A drone's spray lance is tilted by a small pinion: 18 teeth, module 0.8, 20° pressure angle, with its axis 28.8 mm from the tilt axis. This gear turns the lance at a third of the pinion's speed, through 60°. With zero on the tilt axis and angles counted from the lance's forward line, the pinion meets it from 119° to 59° below. It is fixed to the flat side of the swinging knuckle by two M3 screws at (−1, −14.5) and (10, −10). A fixed cheek lies 4.5 mm from that side, and a 14 mm spacer surrounds the axle between them. The pinion's teeth start 0.6 mm from the knuckle. Peak torque is 8 N·m. It runs in spray; 60 a year.

A third of the pinion's speed asks for 54 teeth, a pitch radius of 21.6 mm. Only 60° are used, so I keep a sector of about 113°, with more than two teeth to spare beyond each end of travel.

The tooth load is 8 N·m / 21.6 mm = 370 N. With 3.4 mm of common face width, the root stress is about 330 MPa. That is too much for soft stainless steel, so I use 420, hobbed and then hardened to 44 HRC. It also resists the spray.

The gear is 4 mm thick in the 4.5 mm gap. No screw head may stand out, so both M3 holes are countersunk. The blank is milled with a 15 mm bore, which locates it for hobbing and clears the spacer by 0.5 mm all round. A narrow rim closes the ring above the axle.

CAD program (build123d, mm):

```python
"""Tilt sector. The origin is on the tilt axis, with x forward along the lance and y up from it; z = 0 is the face toward the cheek, and the face at z = 4 lies on the knuckle."""

import math
from build123d import *

CLEAR = {3: 3.4, 4: 4.5, 5: 5.5, 6: 6.6}
SUNK = {3: 6.72, 4: 8.96}
CLAMP_H = 16.5
END_FLOAT = 0.2
TILT_BUSH = (12, 10, 5)
SWING_W = 24
MODULE = 0.8
SECTOR_TEETH = 54
BACKLASH = 0.06
SECTOR_T = 4
SECTOR_SPAN = (-136.7, -23.3)
SECTOR_SCREWS = [(-1, -14.5), (10, -10)]
UP = (Align.CENTER, Align.CENTER, Align.MIN)
CUT = Mode.SUBTRACT
Z = Vector(0, 0, 1)


def polar(r, degrees):
    return r * math.cos(math.radians(degrees)), r * math.sin(math.radians(degrees))


def rod(at, along, d, length, mode=Mode.ADD):
    with Locations(Plane(at, z_dir=along)):
        Cylinder(d / 2, length, align=UP, mode=mode)


def countersunk(at, along, m, depth):
    rod(at, along, CLEAR[m], depth, CUT)
    with Locations(Plane(at, z_dir=along)):
        Cone(SUNK[m] / 2, m / 2, (SUNK[m] - m) / 2, align=UP, mode=CUT)


def gear_outline(teeth):
    """Involute teeth of 20 degrees, the first on +x."""
    pitch, pressure = MODULE * teeth / 2, math.radians(20)
    base, root, tip = pitch * math.cos(pressure), pitch - 1.25 * MODULE, pitch + MODULE

    def half(r):
        roll = math.acos(min(base / r, 1))
        return math.degrees((math.pi * MODULE / 2 - BACKLASH) / (2 * pitch) + math.tan(pressure) - pressure - math.tan(roll) + roll)

    radii = [root + (tip - root) * k / 5 for k in range(6)]
    with BuildSketch() as sketch:
        with BuildLine():
            for k in range(teeth):
                mid = 360 * k / teeth
                Spline(*[polar(r, mid - half(r)) for r in radii])
                ThreePointArc(polar(tip, mid - half(tip)), polar(tip, mid), polar(tip, mid + half(tip)))
                Spline(*[polar(r, mid + half(r)) for r in radii[::-1]])
                Line(polar(root, mid + half(root)), polar(root, mid + 360 / teeth - half(root)))
        make_face()
    return sketch.sketch


SPACER = (14, TILT_BUSH[1] + 0.1, CLAMP_H - (SWING_W + END_FLOAT) / 2)
toothed = True

with BuildPart() as sector:
    with BuildSketch() as face:
        add(gear_outline(SECTOR_TEETH)) if toothed else Circle(MODULE * (SECTOR_TEETH + 2) / 2)
        Polygon(polar(40, SECTOR_SPAN[0]), (0, -50), polar(40, SECTOR_SPAN[1]), polar(19, SECTOR_SPAN[1]), (7, 9), (-4, 11), (-10, 4), polar(19, SECTOR_SPAN[0]), align=None, mode=Mode.INTERSECT)
        fillet([v for v in face.vertices() if v.Y > 0], 5)
        Circle(SPACER[0] / 2 + 0.5, mode=CUT)
    extrude(amount=SECTOR_T)
    for screw in SECTOR_SCREWS:
        countersunk((*screw, 0), Z, 3, SECTOR_T)

result = sector.part
```
